- Seals the lower cover of a vacuum gripper.
- Above it: an aluminium body, 440 x 280 mm, with a 10 mm rim and 4 mm ribs in one plane. Datum: its centre.
- The body's openings are a middle lane, 420 x 80, and six cells, 137.3 x 86, at x = 0 and ±141.3, y = ±87. Corners are R10. Air must pass down through all of them. Each cell is evacuated through a notch in the rib between it and the lane, 30 mm wide and 12 mm deep from the ribs' lower face, at x = 0 and ±141.3, y = ±42.
- Below it: a flat 2 mm aluminium plate, which has to stay flat.
- Twelve M3 screws pass through the rim: at y = ±135 with x = 0, ±107.5 and ±215, and at x = ±215 with y = 0.
- Vacuum 60 kPa; 5 to 40 °C; carton dust. The cover is opened for service now and then.
- 150 a year, plus spares.

The screws are up to 135 mm apart and the cover is only 2 mm thick, so the seal must be soft enough to close under light pressure. Silicone sheet, 1 mm thick, does that. It is expected to settle to about 0.85 mm, and it comes off cleanly when the cover is opened.

I cut it in one piece to the body's outline, with seven windows that follow the openings. It also covers the ribs, although air may pass there. If it lay on the rim alone, vacuum would draw the cover up into the gap at the ribs and bow it.

Twelve 3.4 mm holes let the M3 screws through and keep the sheet in place during fitting. They leave 3.3 mm of silicone on each side in the 10 mm rim. The 4 mm strips over the ribs are narrow, but the rim frame holds them for handling.

CAD program (FreeCAD, mm):

```python
"""Gripper gasket. Lies on the rim and the ribs"""

import FreeCAD as App
import Part
from FreeCAD import Vector

GASKET = 1
GRIP_L = 440
GRIP_W = 280
GRIP_H = 29
GRIP_RIM, GRIP_TOP, GRIP_BOSS, GRIP_RIB, GRIP_LANE, GRIP_R = 10, 3, 12, 4, 80, 10
GRIP_SCREW = ("ISO10642", 3, 10)
CLEAR = {3: 3.4, 4: 4.5, 5: 5.5, 6: 6.6, 8: 9, 10: 11, 12: 13.5}
SIDES = (-1, 1)


def grip_pockets():
    """The vacuum chamber, milled from below: x, y, length, width, depth"""
    length, width, deep = GRIP_L - 2 * GRIP_RIM, GRIP_W - 2 * GRIP_RIM, GRIP_H - GRIP_TOP
    cell_l, cell_w, lane = (length - 2 * GRIP_RIB) / 3, (width - GRIP_LANE) / 2 - GRIP_RIB, (length - GRIP_LANE) / 2
    columns = [k * (cell_l + GRIP_RIB) for k in (-1, 0, 1)]
    return ([(x, s * (width - cell_w) / 2, cell_l, cell_w, deep) for x in columns for s in SIDES] + [(s * (length - lane) / 2, 0, lane, GRIP_LANE, deep) for s in SIDES]
            + [(0, 0, GRIP_LANE + 4 * GRIP_R, GRIP_LANE, GRIP_H - GRIP_BOSS)] + [(x, s * (GRIP_LANE + GRIP_RIB) / 2, 3 * GRIP_R, 3 * GRIP_R, GRIP_BOSS) for x in columns for s in SIDES])


def grip_spots(z):
    x, y = (GRIP_L - GRIP_RIM) / 2, (GRIP_W - GRIP_RIM) / 2
    return [Vector(k * x, s * y, z) for k in (-1, -0.5, 0, 0.5, 1) for s in SIDES] + [Vector(s * x, 0, z) for s in SIDES]


def rounded_window(x, y, length, width):
    box = Part.makeBox(length, width, GASKET, Vector(x - length / 2, y - width / 2, 0))
    corners = [e for e in box.Edges if e.BoundBox.ZLength > GASKET / 2]
    return box.makeFillet(GRIP_R, corners)


def pierce(points, d):
    return [Part.makeCylinder(d / 2, GASKET, point) for point in points]


piece = Part.makeBox(GRIP_L, GRIP_W, GASKET, Vector(-GRIP_L / 2, -GRIP_W / 2, 0))
cuts = [rounded_window(0, 0, GRIP_L - 2 * GRIP_RIM, GRIP_LANE)]
for x, y, length, width, _ in grip_pockets()[:6]:
    cuts.append(rounded_window(x, y, length, width))
cuts += pierce(grip_spots(0), CLEAR[GRIP_SCREW[1]])
piece = piece.cut(cuts)

result = piece
Part.show(result)
```
